Design the link that carries a robot's wrist ahead of its roll joint; 400 are needed a year. Measured from its rear face, the front face is 772 mm ahead on the same axis. The roll joint offers a 159.9 mm spigot 6 mm high, ten M8 threads on a 194 mm circle and, at the left, midway between two of them, a 6 mm dowel. The wrist offers a 59 mm spigot 7.2 mm long, and on a 104 mm circle fifteen M6 threads and a 6 mm dowel at sixteen equal steps, the dowel on top. A 25 mm tube turns along the axis, and a hose clamp with an M6 screw sits on top, 55 mm behind the front face. The payload of 343 N acts 1,462 mm ahead of the rear face, and a 30 kg wrist 215 mm ahead of the front one. Roll torque peaks at 810 N m, outdoors, and low weight matters.

The link must be light, stiff and hollow, so it is a sand casting in A356-T6, cast over one core held at both ends. Its radius tapers from 87 to 44 mm as the bending moment falls, with an 8 mm wall. At the neck, 88 mm outside and 72 inside, the moment is 343 × 0.707 + 294 × 0.232 = 311 N m, or 8 MPa; stiffness and casting set the wall, not strength.

Flanges of 212 × 16 and 118 × 14 mm take the screws. Fifteen M6 at 10.5 kN hold 15 × 10.5 × 0.052 × 0.15 = 1.23 kN m by friction, over the 810 N m peak. Both flanges are also faced behind, because hardened washers need flat seats: under one, 10.5 kN on 79 mm² is 133 MPa, below the casting's yield of 165. Bores of 160 and 59 mm centre the neighbours, and reamed holes for the dowels keep the angle. A small boss carries the clamp's thread.

CAD program (build123d, mm):

```python
"""Forearm. x runs forward along the roll axis, y to the left and z up; the origin is on that axis, 238 mm behind the rear face."""

import functools
import math
from collections import namedtuple
from build123d import *

X, Y, Z = Vector(1, 0, 0), Vector(0, 1, 0), Vector(0, 0, 1)
UP = (Align.CENTER, Align.CENTER, Align.MIN)
DOWN = (Align.CENTER, Align.CENTER, Align.MAX)
PITCH = {3: 0.5, 4: 0.7, 5: 0.8, 6: 1, 8: 1.25, 10: 1.5, 12: 1.75, 16: 2, 20: 2.5}
Holes = namedtuple("Holes", "face points d depth kind through pitch", defaults=("drill", False, None))  # kind: drill, tap, ream or flat
Seat = namedtuple("Seat", "floor d inner height fit island", defaults=(False, 0))  # a round cut, from its floor outward; it may pass round an island
Turned = namedtuple("Turned", "outside inside grooves leads", defaults=((), (), (0, 0)))  # steps along z and grooves in the bore, each (diameter, from, to); how deep the ends are coned for a seal


def facing(origin, normal, across=None):
    """A face at origin that looks along normal."""
    return Plane(origin, x_dir=across or (Y if abs(normal.X) > 0.9 else X), z_dir=normal)


def polar(radius, angle):
    return radius * math.cos(math.radians(angle)), radius * math.sin(math.radians(angle))


def ring(diameter, count, start=0.0):
    return [polar(diameter / 2, start + 360 * k / count) for k in range(count)]


STOCK = 3
REAM_STOCK = 0.3
CHAMFER = 0.5
FOREARM_BACK, FOREARM_FRONT, FOREARM_WALL, ROOT_FLANGE, NECK_FLANGE = 238, 1010, 8, (212, 16), (118, 14)
FOREARM_LINE = [(257, 87), (480, 83), (650, 71), (830, 53), (945, 45), (993, 44)]  # x, radius
ROOT_CIRCLE, NECK_CIRCLE, ROOT_PILOT, NECK_PILOT, NECK_SOCKET = 194, 104, 160, 59, 8.5
ROOT_BOLTS, NECK_BOLTS = ring(ROOT_CIRCLE, 10, 18), ring(NECK_CIRCLE, 16, 90)[1:]  # the neck holds 1230 N m by friction
ROOT_DOWEL, NECK_DOWEL = ring(ROOT_CIRCLE, 1), ring(NECK_CIRCLE, 1, 90)  # they carry the roll joint's zero to the wrist
WASHER_T = 1.6
WASHERS = {6: Turned([(12, 0, WASHER_T)], [(6.4, 0, WASHER_T)]), 8: Turned([(16, 0, WASHER_T)], [(8.4, 0, WASHER_T)])}  # 300 HV; at 12 and 28 N m (10.5 and 19 kN) they press the casting with under 140 MPa
HOSE_PAD = facing((955, 0, 50), Z)
FOREARM_SEATS = [Seat(facing((FOREARM_BACK, 0, 0), -X), 220, 148, STOCK), Seat(facing((FOREARM_BACK + 7, 0, 0), -X), ROOT_PILOT, 148, 7, True),
                 Seat(facing((FOREARM_FRONT, 0, 0), X), NECK_FLANGE[0] + 6, 46, STOCK), Seat(facing((FOREARM_FRONT - NECK_SOCKET, 0, 0), X), NECK_PILOT, 46, NECK_SOCKET, True)]
FLANGE_BACKS = [Seat(facing((FOREARM_BACK + ROOT_FLANGE[1], 0, 0), X), ROOT_FLANGE[0] + 2, ROOT_CIRCLE - WASHERS[8].outside[0][0] - 1, 8),
                Seat(facing((FOREARM_FRONT - NECK_FLANGE[1], 0, 0), -X), NECK_FLANGE[0] + 2, NECK_CIRCLE - WASHERS[6].outside[0][0] - 1, 8)]  # faced for the washers
FOREARM_HOLES = dict(root=Holes(facing((FOREARM_BACK, 0, 0), -X), ROOT_BOLTS, 9, ROOT_FLANGE[1], through=True),
                     neck=Holes(facing((FOREARM_FRONT, 0, 0), X), NECK_BOLTS, 6.6, NECK_FLANGE[1], through=True),
                     root_dowel=Holes(facing((FOREARM_BACK, 0, 0), -X), ROOT_DOWEL, 6, ROOT_FLANGE[1], "ream", True),
                     neck_dowel=Holes(facing((FOREARM_FRONT, 0, 0), X), NECK_DOWEL, 6, NECK_FLANGE[1], "ream", True),
                     clip=Holes(HOSE_PAD, [(0, 0)], 6, 15, "tap", True))


def drill_size(holes):
    """The stock drill that goes before a tap or a reamer."""
    if holes.kind not in ("tap", "ream"):
        return holes.d
    core = holes.d - (REAM_STOCK if holes.kind == "ream" else holes.pitch or PITCH[holes.d])
    return round(core, 1) if core < 13 else round(core * 2) / 2


def drilled_depth(holes):
    """How far the drill's full diameter goes: past the thread or the reamed length."""
    return holes.depth + {"tap": 2.5 * (holes.pitch or PITCH.get(holes.d, 0)), "ream": 1.5}.get(holes.kind, 0) * (not holes.through)


def drill(*patterns):
    """Holes; a blind one ends in its drill's point."""
    cutters = []
    for h in patterns:
        r, deep = h.d / 2, drilled_depth(h)
        core, full = drill_size(h) / 2, deep if h.kind == "ream" else h.depth
        if h.through or h.kind == "flat":
            end = [(r, -h.depth - h.through), (0, -h.depth - h.through)]
        else:
            end = list(dict.fromkeys([(r, -full), (core, -full), (core, -deep), (0, -deep - 0.6 * core)]))
        cutter = Solid.revolve(Face(Wire.make_polygon([(u, 0, v) for u, v in [(0, 1), (r, 1), *end]])), 360, Axis.Z)
        cutters += [cutter.moved(h.face.location * Pos(*p)) for p in h.points]
    add(cutters, mode=Mode.SUBTRACT)


def machine(seats, flats=()):
    """The faces and seats that are cut on a casting."""
    for flat in flats:
        with Locations(flat.floor):
            Box(flat.width, flat.length, flat.height + 1, align=UP, mode=Mode.SUBTRACT)
    for seat in seats:
        if seat.island:
            spigot(Seat(seat.floor, seat.d, seat.island, seat.height + 1))
        else:
            boss(seat.floor, seat.d, seat.height + 1, Mode.SUBTRACT)
        if seat.fit:
            with Locations(seat.floor.offset(seat.height - CHAMFER)):
                Cone(seat.d / 2, seat.d / 2 + 2 * CHAMFER, 2 * CHAMFER, align=UP, mode=Mode.SUBTRACT)


def spin(face, points, radii=None, mode=Mode.ADD):
    """An outline of (radius, height) turned about the face's normal; radii rounds some of its corners."""
    with BuildSketch() as outline:
        Polygon(*points, align=None)
        for corner, radius in (radii or {}).items():
            fillet(outline.vertices().sort_by_distance((*points[corner], 0))[0], radius)
    add(Solid.revolve(Plane.XZ * outline.face(), 360, Axis.Z).moved(face.location), mode=mode)


def boss(face, d, height, mode=Mode.ADD):
    """A cylinder from the face: outward, or inward with a negative height."""
    with Locations(face):
        Cylinder(d / 2, abs(height), align=UP if height > 0 else DOWN, mode=mode)


def spigot(seat):
    """A face cut round seat.inner, which is left standing; a fit is chamfered."""
    r, rim, top = seat.inner / 2, seat.d / 2, seat.height
    edge = [(rim, top + CHAMFER), (r - 2 * CHAMFER, top + CHAMFER), (r, top - CHAMFER)] if seat.fit else [(rim, top), (r, top)]
    spin(seat.floor, [(r, 0), (rim, 0), *edge], mode=Mode.SUBTRACT)


@functools.cache
def forearm_skin():
    root, neck = FOREARM_LINE[0], FOREARM_LINE[-1]
    with BuildPart() as skin:
        with BuildSketch() as outline:
            with BuildLine():
                Spline(*FOREARM_LINE, tangents=((1, 0), (1, 0)))
                Polyline(neck, (neck[0], NECK_FLANGE[0] / 2), (FOREARM_FRONT + STOCK, NECK_FLANGE[0] / 2), (FOREARM_FRONT + STOCK, 0),
                         (FOREARM_BACK - STOCK, 0), (FOREARM_BACK - STOCK, ROOT_FLANGE[0] / 2), (root[0], ROOT_FLANGE[0] / 2), root)
            make_face()
            fillet([outline.vertices().sort_by_distance(corner)[0] for corner in (root, neck)], 3)
        revolve(axis=Axis.X)
        with Locations(HOSE_PAD):
            Cone(14, 12, 12, align=DOWN)
            fillet(skin.new_edges, 3)
    return skin.part


@functools.cache
def forearm_room():
    along, line = facing((0, 0, 0), X), [(x, r - FOREARM_WALL) for x, r in FOREARM_LINE]
    with BuildPart() as room:
        with BuildSketch():
            with BuildLine():
                Spline(*line, tangents=((1, 0), (1, 0)))
                Polyline(line[-1], (line[-1][0], 0), (line[0][0], 0), line[0])
            make_face()
        revolve(axis=Axis.X)
        boss(along.offset(FOREARM_BACK - 10), 150, 40)
        boss(along.offset(FOREARM_FRONT - 24), 53, 44)
    return room.part


skin = forearm_skin()
room = forearm_room()
seats = FOREARM_SEATS
holes = FOREARM_HOLES
flats = ()
spigots = FLANGE_BACKS

with BuildPart() as link:
    add(skin)
    add(room, mode=Mode.SUBTRACT)
    machine(seats, flats)
    for seat in spigots:
        spigot(seat)
    drill(*holes.values())

result = link.part
```
